The rear of a sealed lid is drawn down by three setting screws. Each pulls on a block fixed to the lid's hinge leaf; the same block stops the lid when open. From the hinge pin, lid shut:
- Leaf: outer face 1.55 mm behind the pin, two M4 clearance holes 11 above it, 25.4 apart. Screws come from behind, with nuts outside.
- Setting screw: M4, upright, midway between these holes, 4.95 in front of the pin, pulling up with 217 N.
- At 100° open the block must meet the fixed leaf, also 1.55 behind the pin, with 88 N.
- Hinge barrel: 3.05 radius. Screw heads and round spacers begin 19.5 to either side of the block's middle. The part above begins 23 above the pin.
- Splashes of saline; 180 a year.

The block holds a thread and takes blows metal on metal, so it is milled from aluminium 6061-T6, which stands splashes of saline if they are rinsed off.

It is 38 mm long, which leaves at least 0.5 mm to the spacers and screw heads on either side. It stands from 3.5 to 18.5 mm above the pin, clear of the barrel below and the part above. The upright M4 thread runs through all 15 mm of height, ample for 217 N. Two 4.5 mm cross holes take the leaf's screws.

A heel, 4 mm wide and 2.8 high, runs under the outer edge and sets the angle. Its edge lies 12.95 mm in front of the pin and 0.7 above it, and meets the fixed leaf at 100°. Without the heel, the block's bare edge would land only at about 112°.

The part in build123d (millimetres):

```python
"""Lower adjuster."""

from build123d import *

DOWN = (Align.CENTER, Align.CENTER, Align.MAX)
X, Y, Z = Vector(1, 0, 0), Vector(0, 1, 0), Vector(0, 0, 1)
CLEAR = {2: 2.4, 3: 3.4, 4: 4.5, 5: 5.5}
LEAF_T = 1.5
ADJUSTER_L, ADJUSTER_W, ADJUSTER_H, ADJUSTER_HOLES = 38, 16, 15, 25.4
HEEL_W, HEEL_H = 4, 2.8  # under the outer edge of each lower adjuster


def grid(x_pitch, y_pitch, nx=2, ny=2):
    return [((i - (nx - 1) / 2) * x_pitch, (j - (ny - 1) / 2) * y_pitch) for i in range(nx) for j in range(ny)]


def at(point, axis=Z, across=None):
    """A place whose z points along axis, and its x along across."""
    axis = Vector(axis).normalized()
    across = Vector(across) if across else (X if abs(axis.X) < 0.9 else Y)
    return Location(Plane(origin=point, z_dir=axis, x_dir=across - axis * across.dot(axis)))


def plain(d, depth):
    with BuildPart(mode=Mode.PRIVATE) as hole:
        Cylinder(d / 2, depth, align=DOWN)
    return hole.part


def holes(shape, points, axis=Z):
    """Cuts a hole at each point of a face that looks along axis."""
    add([at(p, axis) * shape for p in points], mode=Mode.SUBTRACT)


def level(points, z, shift=(0, 0)):
    return [(x + shift[0], y + shift[1], z) for x, y in points]


def adjuster(width, side_hole, upright_hole):
    """Its outer face lies on z = 0; y is upright on the block."""
    with BuildPart() as block:
        Box(ADJUSTER_L, ADJUSTER_H, width, align=DOWN)
        holes(plain(side_hole, width), level(grid(ADJUSTER_HOLES, 0, 2, 1), 0))
        holes(plain(upright_hole, ADJUSTER_H), [(0, ADJUSTER_H / 2, -ADJUSTER_W / 2)], Y)
    return block.part


with BuildPart() as block:
    add(adjuster(ADJUSTER_W - LEAF_T, CLEAR[4], 4))
    with Locations((0, -(ADJUSTER_H + HEEL_H) / 2, 0)):
        Box(ADJUSTER_L, HEEL_H, HEEL_W, align=DOWN)

result = block.part
```
